A cabinet frame 2,000 mm high has hollow corner posts. This is a post's outer half, where two bays meet. Datum: x inward from the post's outer side, y back from the door seal's plane, z from mid height.

- A straight edge at x 24, y 0 presses the door's foam seal over the full height.
- The post's inner half is joined on permanently. Its face starts at x 25, y 12; its back covers x 0 to 44 at y 53.5. It is perforated, so the hollow belongs to the sealed room (IP55).
- Corner blocks close the post at z ±985.
- Hinge feet or lock keepers sit at x 12, y 25, z ±300 and ±910, with screw holes 32 above and below. Straps to the next bay sit at z 0 and ±810.
- A foam gasket covers the outer side from y 28 to 52.
- The door weighs 32 kg, its centre 391 from the hinge pins.
- 400 a year.

The part needs a sealing edge, a place for hinges outside the seal and a closed outer wall. One strip of 1.5 mm DC01 gives all three with two folds: a lip 25 deep, a recess face at y 25, and a side wall that runs back to the inner half. At 400 a year I laser-cut and fold it; rolls would not pay.

The length is 1,970, between the corner blocks. The lip is notched 4 high at each end, where the lips of the floor and roof frames run in.

The door pulls on its top hinge with 314 N x 391 / 1,820 = 67 N, so tapping screws in 1.5 sheet suffice. The recess gets eleven holes of 4.4, and each is filled by a screw, because the hollow behind is part of the sealed room. Three more in the side wall, at y 46, could take a side panel; here the gasket covers them. The part is coated after welding.

The part in OpenSCAD (millimetres):

```openscad
// Upright.

$fn = 96;

BAY_W = 800;
BAY_H = 2000;
SHEET = 1.5;  // frame sections and panels
LONG_R = 2;  // inside radius of the long folds in uprights, panels and stiffeners
POST_W = 44;
POST_D = 55;
RAIL_H = 38;
LIP_IN = 19;  // from a member's inner face to its sealing lip
RECESS_Y = 25;
LIP_Z = BAY_H / 2 - RAIL_H + LIP_IN + SHEET / 2;
PILOT = 4.4;
RECESS_HOLE_X = 388;
CORNER_T = 15;
STATIONS = [-910, -300, 300, 910];  // hinges and keepers, from mid height
STATION_SCREW = 32;
STRAP_LEVELS = [-810, 0, 810];  // baying straps and the rear panels' screws
SIDE_SCREW_Y = 46;
SIDE_LEVELS = [-860, 0, 860];
eps = 0.01;

UPRIGHT_L = BAY_H - 2 * CORNER_T;
LIP_FLAT = RECESS_Y - LONG_R;
STATION_SCREWS = [for (z = STATIONS, s = [-STATION_SCREW, STATION_SCREW]) z + s];

fixings = concat(STATION_SCREWS, STRAP_LEVELS);

function arc(c, r, from, to, steps = $fn / 4) =
    [for (i = [0:steps]) let (a = from + (to - from) * i / steps) c + r * [cos(a), sin(a)]];

// Sealing lip, recess and outer wall.
module shell_section() {
    lip = POST_W - LIP_IN;  // inner face of the lip, where the post's inner half starts
    outer_r = LONG_R + SHEET;
    lip_bend = [lip - outer_r, LIP_FLAT];
    wall_bend = [outer_r, RECESS_Y + outer_r];

    polygon(concat(
        [[lip, 0]],
        arc(lip_bend, outer_r, 0, 90),
        arc(wall_bend, LONG_R, 270, 180),
        [[SHEET, POST_D - SHEET], [0, POST_D - SHEET]],
        arc(wall_bend, outer_r, 180, 270),
        arc(lip_bend, LONG_R, 90, 0),
        [[lip - SHEET, 0]]
    ));
}

// The pans' lips lie in these.
module lip_notches() {
    bottom = LIP_Z - SHEET / 2;
    for (end = [0, 1])
        mirror([0, 0, end])
            translate([0, -eps, bottom])
                cube([POST_W, LIP_FLAT + eps, BAY_H / 2 - bottom]);
}

module pilot() {
    translate([0, 0, -eps])
        cylinder(d = PILOT, h = SHEET + 2 * eps);
}

difference() {
    linear_extrude(height = UPRIGHT_L, center = true)
        shell_section();

    lip_notches();

    for (z = fixings)
        translate([BAY_W / 2 - RECESS_HOLE_X, RECESS_Y, z])
            rotate([-90, 0, 0])
                pilot();

    // for a side panel, or under the baying gasket
    for (z = SIDE_LEVELS)
        translate([0, SIDE_SCREW_Y, z])
            rotate([0, 90, 0])
                pilot();
}
```
